Under a robotic mower, a screwed hatch closes the battery bay. This piece keeps splashed water and wet grass out of the bay, and must survive the hatch being opened for a new battery.

Datum: centre of the bay's opening, on the flat face round it.

- Opening: 113 x 73 mm, corner radius 6.
- The hatch has a groove round the opening, from 0.6 to 6.6 mm outside its edge and 1.4 mm deep. With the hatch closed, its rim touches the flat face.
- Four screws at (±53.5, ±47.5) pull the hatch up. They should need little force, since the hatch is a 3 mm plastic plate.
- The piece must stay with the hatch when it comes off.
- Splash water to IP44.
- Yearly need: 20,000.

A soft seal suits a thin plate held at four points, so I choose closed-cell foam, die cut from sheet with an adhesive back that keeps it in the hatch's groove. It needs no mould.

The sheet is 2 mm thick. The closed groove leaves 1.4 mm, so the foam is squeezed by 30 %, enough to follow a slightly bowed hatch. The ring is 4.4 mm wide and runs from 1.4 to 5.8 mm outside the opening. That leaves 0.8 mm to each wall of the groove, for placing it by hand and for the foam to spread.

Its area is about 384 x 4.4 = 1,690 mm². A soft foam that needs 0.05 MPa at this squeeze pushes back with about 85 N, or 21 N per screw. The corners follow the opening's, so the width stays the same all round.

The model, in CadQuery:

```python
"""Hatch gasket, in millimetres.

The centre of the bay's opening lies at x = -113.5, y = -54.5. z = 0 is the floor of the hatch's groove,
1.4 below the flat face when the hatch is closed; +z points up, and the foam is drawn unsqueezed.
"""

import cadquery as cq

BAY = [(-170, -91, 6), (-57, -91, 6), (-57, -18, 6), (-170, -18, 6)]
GASKET_T = 2
GASKET_EDGES = (5.8, 1.4)


def outline(corners, inset=0.0):
    """A plate as thick as the gasket, on the rectangle through corners (x, y, radius), drawn in by inset."""
    (x0, y0, r), (x1, y1, _) = corners[0], corners[2]
    return (
        cq.Workplane("XY", origin=((x0 + x1) / 2, (y0 + y1) / 2, 0))
        .rect(x1 - x0 - 2 * inset, y1 - y0 - 2 * inset)
        .extrude(GASKET_T)
        .edges("|Z")
        .fillet(r - inset)
    )


gasket = outline(BAY, -GASKET_EDGES[0]).cut(outline(BAY, -GASKET_EDGES[1]))

result = gasket
```
